Thin PTFE sleeve, 1.2 mm outside and 0.8 mm inside, has to be pushed from a pair of rollers to a cutter without buckling. Your piece guides it over most of that way.

Measure from the rollers' line of centres. The exit end sits at the bottom of a socket in a brass tip, 80 mm away; the socket is 6 deep and 2.55 in diameter, and the joint is soldered. On the way the piece passes two clamping ears with 2.55 holes, where a small screw presses it down. The rollers are 15 to 15.5 mm in diameter and push with a nip of 4 N. The sleeve's cut end arrives a little off centre and must find its own way in.

The same piece also guides 0.6 mm enamelled wire towards another roller pair, held in 2.55 holes. With spares that makes five per machine, or 1,000 a year.

The holes of 2.55 call for a tube of 2.5 outside. I cut it from stainless capillary tube, which is smooth inside, does not rust and takes solder.

The bore is 1.3. That gives the sleeve 0.1 of play, enough to slide and too little to fold.

It is 74 long, so its mouth stands 6 mm from the rollers' line of centres. There the rollers have curved away by about 3 mm to either side, and the tube stands clear of them. The free 6 mm of sleeve is short enough: with about 500 N/mm² for PTFE, it buckles at π²EI/L² = 11 N, well over what a 4 N nip can push.

The entry is coned at 60 degrees to 2.1 mm. That catches an end that is 0.4 mm off centre and leaves a rim of 0.2 mm, so the mouth is not a knife edge. The exit stays square, because it seats on the socket's bottom.

The model, in CadQuery:

```python
"""Needle tube, standing on its exit end: in the sleeve's lane z = 0 lies 80 from the rollers' line of centres, and the coned entry on top faces the rollers."""

import cadquery as cq

SLEEVE_D = 1.2
NEEDLE_D = 2.5
NEEDLE_BORE = SLEEVE_D + 0.1
NEEDLE_L = 74
MOUTH_D = 2.1
MOUTH_ANGLE = 60

result = (
    cq.Workplane("XY")
    .circle(NEEDLE_D / 2)
    .extrude(NEEDLE_L)
    .faces(">Z")
    .workplane()
    .cskHole(NEEDLE_BORE, MOUTH_D, MOUTH_ANGLE)
)
```
